We need forty of these a year, four to a robot, for the two spur stages of its wheel drives. Each one turns freely on a fixed 3 mm steel pin and drives a 52-tooth acetal gear, module 0.5, 20° pressure angle, at 18 mm between centres. It also carries a larger acetal wheel, 4 mm wide with a 6 mm bore, which must turn with it. Measured from the outer face of that wheel, the driven gear's teeth lie at most between 5.5 and 11.5 mm, and thrust faces leave 12.1 mm in all. The worst tooth force is 35 N, at a stall; the speed stays under 300 rpm, with grease.

Centres of 18 mm at module 0.5 leave 20 teeth beside the 52, a ratio of 2.6.

The carried wheel's 6 mm bore and the 3 mm pin leave a sleeve wall of only 1.5 mm, and it has to hold a press fit. Free-cutting brass C360 does that, and it runs well both on the steel pin and against acetal teeth.

The seat is 6.06 mm across and 4 mm long, and knurled, so the wheel can't slip. The teeth follow directly, 7.5 mm wide, and serve as the shoulder. Their root diameter, 8.75 mm, is larger than the seat, so the hob runs out freely over it. Seat, tips and bore are turned in one chucking and stay concentric.

The bore is 3.1 mm. Between its two 0.3 mm lead-ins, 10.9 mm of it guides the pinion on its pin. The whole length of 11.5 mm leaves 0.3 mm of end play at each side.

CAD program (CadQuery, mm):

```python
"""Pinion. Runs on its pin; a wheel is pressed on the knurled seat, against the teeth."""

import math
import cadquery as cq

LEAD_IN = 0.3  # at the mouths of the bores
MODULE, PRESSURE_ANGLE, BACKLASH = 0.5, 20, 0.08
PINION_Z = 20
PIN_RUN_D = 3.1
PINION_W, SEAT_D, SEAT_GRIP = 7.5, 6, 0.06
WHEEL_W = 4  # the carried wheel


def teeth(count):
    """Involute outline with a tooth on +x."""
    pitch_r = MODULE * count / 2
    base_r, root_r, tip_r = pitch_r * math.cos(math.radians(PRESSURE_ANGLE)), pitch_r - 1.25 * MODULE, pitch_r + MODULE

    def involute(r):
        angle = math.acos(min(base_r / r, 1))
        return math.degrees(math.tan(angle) - angle)

    half = 90 / count - math.degrees(BACKLASH / 2 / pitch_r) + involute(pitch_r)
    flank = [(root_r, half - involute(root_r) + math.degrees(0.2 * MODULE / root_r))]  # flared at the root
    flank += [(r, half - involute(r)) for r in ((root_r + pitch_r) / 2, pitch_r, tip_r)]

    def side_points(n, side):
        angles = [(r, math.radians(360 * n / count + side * angle)) for r, angle in flank]
        return [(r * math.cos(a), r * math.sin(a)) for r, a in angles]

    outline = cq.Workplane("XY").moveTo(*side_points(0, -1)[0])
    for k in range(count):
        rising, falling, following = side_points(k, -1), side_points(k, 1), side_points(k + 1, -1)
        outline = (
            outline.spline(rising[1:], includeCurrent=True)
            .lineTo(*falling[-1])
            .spline(falling[-2::-1], includeCurrent=True)
            .lineTo(*following[0])
        )
    return outline.close()


def bore(d, length, lead=LEAD_IN):
    """The room of a hole from z = 0 up, with a lead-in at both ends."""
    return (
        cq.Workplane("XZ")
        .polyline([(0, 0), (d / 2 + lead, 0), (d / 2, lead), (d / 2, length - lead), (d / 2 + lead, length), (0, length)])
        .close()
        .revolve(360, (0, 0, 0), (0, 1, 0))
    )


pinion = (
    cq.Workplane("XY")
    .circle((SEAT_D + SEAT_GRIP) / 2)
    .extrude(WHEEL_W)
    .faces("<Z")
    .chamfer(LEAD_IN)
    .union(teeth(PINION_Z).extrude(PINION_W).translate((0, 0, WHEEL_W)))
    .cut(bore(PIN_RUN_D, WHEEL_W + PINION_W))
)

result = pinion
```
